When a spraying drone is packed for the road, each rear side arm, about 3.5 kg with its motor, swings level against the body and must stay there over bumps. This part, 4,000 a year, catches its 40 mm carbon tube and lets go at a hand pull of about 50 N. It mounts on a box beam 31.75 mm wide and 57.15 mm high with 1.6 mm aluminium walls, which can be drilled underneath and on the outer flank. From the middle of the beam's underside, the folded tube's axis lies 87 mm outboard and 90.5 mm up, parallel to the beam. The tube arrives from outboard. Sun, mist and wash water are normal.

The part has to spring without scratching carbon, so I mould it in hard TPU, 72 Shore D. A 7 mm thick ring grips the tube through a 35 mm mouth. The lips must open by 5 mm in all, and flared ends guide the tube in. The 50 N release is an estimate until it is tried.

That pull acts 90 mm above the beam's underside and makes 4.5 N m. The two screws below are only 14 mm apart, so two more in the flank, 32 mm apart, share it.

A truss carries the ring: 4 mm borders round a 3 mm web, which is stiff for its weight and free of thick lumps that would sink. The mould parts through that web, and both sides draft away from it. The screw holes cross the draw, so they are drilled in a jig.

CAD program (build123d, mm):

```python
"""Rear arm clip."""

import math
from functools import cache
from build123d import *

DRAFT = 1  # degrees, on mouldings
FLOOR_Z = 403
BEAM_W = 31.75
BEAM_H = 57.15
BEAM_X = 161
DECK_Z = FLOOR_Z + BEAM_H
REAR_DECK_T = 4.76
REAR_DECK_TOP = DECK_Z + REAR_DECK_T
TUBE_D = 40
LOW_ARM_Z = FLOOR_Z + BEAM_H / 2
HIGH_ARM_Z = REAR_DECK_TOP + BEAM_H / 2  # the rear arms fold across the front ones
FRONT_PIVOT, FRONT_SWEEP, FRONT_FOLD = (220, -323), -12, 84
REAR_PIVOT, REAR_SWEEP, REAR_FOLD = (248, 387), 8, 98
CLIP_W, CLIP_T, CLIP_FOOT, CLIP_JAW, CLIP_MOUTH = 20, 4, 7, 7, 35  # it lets the tube go at about 50 N
CLIP_SCREWS, CLIP_EARS = (-7, 7), (-16, 16)  # under the beam; the tall rear clips are screwed to its flank too
FRONT_CLIP_L, REAR_CLIP_L = 340, 268  # from the hinge, along the folded arm, clear of the rear arms' pods and atomizers
X = Vector(1, 0, 0)
Z = Vector(0, 0, 1)
CUT = Mode.SUBTRACT


def tan(degrees):
    return math.tan(math.radians(degrees))


def heading(degrees):
    return Vector(math.cos(math.radians(degrees)), math.sin(math.radians(degrees)), 0)


def spot(place, x=0, y=0, z=0):
    """A point of a place's own coordinates."""
    return (place * Pos(x, y, z)).position


def way(place, x=0, y=0, z=0):
    """A direction of a place's own coordinates."""
    return spot(place, x, y, z) - spot(place)


def rect(x0, x1, y0, y1):
    return [(x0, y0), (x1, y0), (x1, y1), (x0, y1)]


def centred(w, h, x=0, y=0):
    return rect(x - w / 2, x + w / 2, y - h / 2, y + h / 2)


def inset(points, by):
    """An anticlockwise outline with its sides moved inward: all by one amount, or each by its own."""
    by = by if isinstance(by, list) else [by] * len(points)
    sides = []
    for (x0, y0), (x1, y1), d in zip(points, points[1:] + points[:1], by):
        length = math.hypot(x1 - x0, y1 - y0)
        a, b = (y0 - y1) / length, (x1 - x0) / length
        sides.append((a, b, a * x0 + b * y0 + d))
    return [((c * e - f * b) / (a * e - d * b), (a * f - d * c) / (a * e - d * b)) for (a, b, c), (d, e, f) in zip(sides[-1:] + sides[:-1], sides)]


def outline(points, r=0, z=0, plane=Plane.XY):
    """A face at height z with rounded corners: one radius, or one for each corner."""
    corners, turns = [Vector(*p, z) for p in points], []
    for before, corner, after, radius in zip(corners[-1:] + corners, corners, corners[1:] + corners[:1], r if isinstance(r, list) else [r] * len(points)):
        back, on = (before - corner).normalized(), (after - corner).normalized()
        half = math.radians(back.get_angle(on)) / 2
        run = min(max(radius, 0) / math.tan(half), 0.495 * (before - corner).length, 0.495 * (after - corner).length)
        turns.append((corner + back * run, corner + (back + on).normalized() * (run * (1 - math.sin(half)) / math.cos(half)), corner + on * run) if run else (corner,))
    edges = []
    for turn, following in zip(turns, turns[1:] + turns[:1]):
        edges += [Edge.make_three_point_arc(*turn)] if len(turn) > 1 else []
        edges.append(Edge.make_line(turn[-1], following[0]))
    return Face(Wire(edges)).moved(plane.location)


def lofted(levels, plane=Plane.XY, ruled=True):
    return Solid.make_loft([outline(points, r, z, plane).outer_wire() for points, r, z in levels], ruled=ruled)


def stack(levels, plane=Plane.XY, mode=Mode.ADD):
    """A body through outlines (points, corner radius, height), with straight sides between them."""
    add(lofted(levels, plane), mode=mode)


def taper(points, z0, z1, r=0, draft=DRAFT, plane=Plane.XY, mode=Mode.ADD):
    """A block that narrows from z0 toward z1."""
    stack([(points, r, z0), (inset(points, abs(z1 - z0) * tan(draft)), r, z1)], plane, mode)


def spindle(points, z0, mid, z1, r=0, draft=DRAFT, plane=Plane.XY, mode=Mode.ADD):
    """A block that narrows both ways from a parting at mid."""
    stack([(inset(points, (mid - z0) * tan(draft)), r, z0), (points, r, mid), (inset(points, (z1 - mid) * tan(draft)), r, z1)], plane, mode)


def revolved(profile, plane):
    return Solid.revolve(Face(Wire.make_polygon([plane.from_local_coords((r, 0, z)) for r, z in profile])), 360, Axis(plane.origin, plane.z_dir))


def turned(profile, plane=Plane.XY, mode=Mode.ADD):
    """A body of revolution about the plane's z from (radius, height) points."""
    add(revolved(profile, plane), mode=mode)


def hole(at, along, d, depth, **more):
    """A drilled hole; more: tap, tap_depth, pitch, ream, countersink."""
    return dict(at=Vector(at), along=Vector(along).normalized(), d=d, depth=depth, **more)


def drill(holes):
    """Cuts drilled holes, with their points; threads are drawn at the major diameter."""
    drills = []
    for h in holes:
        r, deep = h.get("ream", h["d"]) / 2, h["depth"]
        mouth = [(h["tap"] / 2, -0.5), (h["tap"] / 2, h["tap_depth"]), (r, h["tap_depth"])] if "tap" in h else [(r, -0.5)]
        if "countersink" in h:
            mouth = [(h["countersink"] / 2, -0.5), (h["countersink"] / 2, 0), (r, h["countersink"] / 2 - r)]
        drills.append(revolved([(0, -0.5), *mouth, (r, deep), (0, deep + r * 0.6)], Plane(origin=h["at"], z_dir=h["along"])))
    add(drills, mode=CUT)


ACROSS = Plane(origin=(0, 0, 0), x_dir=(1, 0, 0), z_dir=(0, -1, 0))  # outlines in x and z


def clip_place(end, side):
    """An arm clip under its beam: x points to the folded tube. Also how far out and up the tube lies."""
    pivot, turn, along, z = (FRONT_PIVOT, FRONT_SWEEP + FRONT_FOLD, FRONT_CLIP_L, LOW_ARM_Z) if end == "front" else (REAR_PIVOT, REAR_SWEEP - REAR_FOLD, REAR_CLIP_L, HIGH_ARM_Z)
    tube, out = Vector(*pivot) + heading(turn) * along, turn % 180 - 90
    reach = (tube.X - BEAM_X) / heading(out).X
    root = tube - heading(out) * reach
    return Pos(side * root.X, root.Y, FLOOR_Z) * Rot(0, 0, 90 - side * (90 - out)), reach, z - FLOOR_Z


def clip_holes(end):
    ears = [hole((BEAM_W / 2 + CLIP_FOOT, y, BEAM_H / 2), -X, 3.9, CLIP_FOOT + 1) for y in CLIP_EARS if end == "rear"]
    return ears + [hole((x, 0, -CLIP_FOOT), Z, 3.9, CLIP_FOOT + 1) for x in CLIP_SCREWS]


@cache
def clip_moulding(end):
    place, reach, rise = clip_place(end, 1)
    half, r, out = CLIP_W / 2, TUBE_D / 2, way(place, 1, 0, 0)
    heel, back = (BEAM_W / 2 + half * abs(out.Y)) / out.X, reach - r - 2  # the heel bears on the beam; the truss meets the ring behind, so both jaws spring alike
    if end == "front":
        truss = [(heel, -CLIP_FOOT), (back, rise - 12), (back, rise + 10), (heel, 38)]
    else:
        truss = [(heel, -CLIP_FOOT), (heel + 20, -CLIP_FOOT), (back, rise - 12), (back, rise + 10), (back - 12, rise + 6), (heel, 38)]
    jaw, throat = Plane(ACROSS.location * Pos(reach, rise)), math.sqrt(r**2 - (CLIP_MOUTH / 2) ** 2)
    with BuildPart() as clip:
        spindle(truss, -half, 0, half, plane=ACROSS)
        for face in (half, -half):  # a pocket on each side leaves a web in the middle
            taper(inset(truss, CLIP_T), face, math.copysign(1.5, face), 1.5, plane=ACROSS, mode=CUT)
        spindle(rect(-BEAM_W / 2 + 2, heel + 3, -CLIP_FOOT, 0), -half + 0.5, 0, half - 0.5, draft=0.6, plane=ACROSS)
        if end == "rear":
            spindle(centred(CLIP_FOOT, 14, heel + CLIP_FOOT / 2, BEAM_H / 2), CLIP_EARS[0] - 6, 0, CLIP_EARS[1] + 6, draft=0.55, plane=ACROSS)
        turned([(0, -half - 1), (r + CLIP_JAW - 0.2, -half - 1), (r + CLIP_JAW, 0), (r + CLIP_JAW - 0.2, half + 1), (0, half + 1)], jaw)
        for up in (1, -1):  # flared lips
            lip = [(10, CLIP_MOUTH / 2 - 1), (26, r + 3), (24, r + 8.5), (9, r + 4)]
            spindle([(x, y * up) for x, y in lip][::up], -half - 0.5, 0, half + 0.5, plane=jaw)
        turned([(0, -half - 2), (r + 0.2, -half - 2), (r, 0), (r + 0.2, half + 2), (0, half + 2)], jaw, CUT)
        mouth = [(0, -CLIP_MOUTH / 2), (throat + 1, -CLIP_MOUTH / 2), (34, -r - 7), (34, r + 7), (throat + 1, CLIP_MOUTH / 2), (0, CLIP_MOUTH / 2)]
        spindle(mouth, -half - 2, 0, half + 2, draft=-DRAFT, plane=jaw, mode=CUT)
    return clip.part


end = "rear"

with BuildPart() as clip:
    add(clip_moulding(end))
    drill(clip_holes(end))

result = clip.part
```
